Each driven wheel of a toy rover needs a stub axle that carries torque from a gear, through a rod that acts as bearing, to the wheel. Measure along the axis from the wheel's inner face, positive inboard.

- Wheel: blind cross-shaped bore from 0 to −10.6 mm, gripping beyond 3 mm depth.
- Rod: from 2.3 to 12.1 mm, with a plain 7.6 mm hole and 8.4 mm mouths.
- Gear: cross-shaped bore from 12.8 to 21.6 mm.
- Both cross bores are 7.28 mm across, with slots 1.94 mm wide.
- The axle must keep the wheel from rubbing on the rod.
- Torque up to 0.15 N m at stall; 45 rpm in use, without lubrication.
- Wheel and gear are pushed on and pulled off by hand.
- Yearly need: 60,000.

A cross section drives both bores without a key and still runs in a round hole. It is 7.35 mm across, which gives 0.25 mm of play in the rod. Its arms are 2 mm thick, 0.06 mm more than the slots, so they grip.

At stall the shear stress is 150 × 2 / 34 ≈ 9 MPa, which acetal carries easily. Acetal also slides dry on the rod.

The axle is 30 mm long: 10 mm enters the wheel and 7.2 mm reaches into the gear's hub beyond the rod. A collar, 2 mm long and 8.8 mm across, sits between wheel and rod. It is wider than the hole's 8.4 mm mouth, so it cannot slip in, and it leaves a gap of 0.3 mm to the rod.

The tool parts along two arms of the cross, with the gate on one end, off the running surface. The ends are bevelled to find the bores.

CAD program (build123d, mm):

```python
"""Axle 30. z runs inboard from the end in the wheel; the wheel's inner face, the brief's datum, lies at z = 10."""

from functools import cache
from build123d import *

MOUTH = 8.4
RUN_D = 7.35
ARM_W = 2
COLLAR = 2
COLLAR_AT = 10
UP = (Align.CENTER, Align.CENTER, Align.MIN)


def turned(*points):
    """The solid that an outline of (radius, height) sweeps about z."""
    with BuildPart() as solid:
        with BuildSketch(Plane.XZ):
            Polygon(*points, align=None)
        revolve(axis=Axis.Z)
    return solid.part


@cache
def cross(d, arm):
    with BuildSketch() as section:
        Rectangle(d + 1, arm)
        Rectangle(arm, d + 1)
        Circle(d / 2, mode=Mode.INTERSECT)
    return section.sketch


def cross_shank(low, high):
    with BuildPart() as shank:
        with BuildSketch(Plane.XY.offset(low)):
            add(cross(RUN_D, ARM_W))
        extrude(amount=high - low)
        add(turned((0, low), (RUN_D / 2 - 0.5, low), (RUN_D / 2 + 0.5, low + 1), (RUN_D / 2 + 0.5, high - 1), (RUN_D / 2 - 0.5, high), (0, high)), mode=Mode.INTERSECT)
    return shank.part


length = 30
collar = True

with BuildPart() as part:
    add(cross_shank(0, length))
    if collar:
        with Locations((0, 0, COLLAR_AT)):
            Cylinder(MOUTH / 2 + 0.2, COLLAR, align=UP)

result = part.part
```
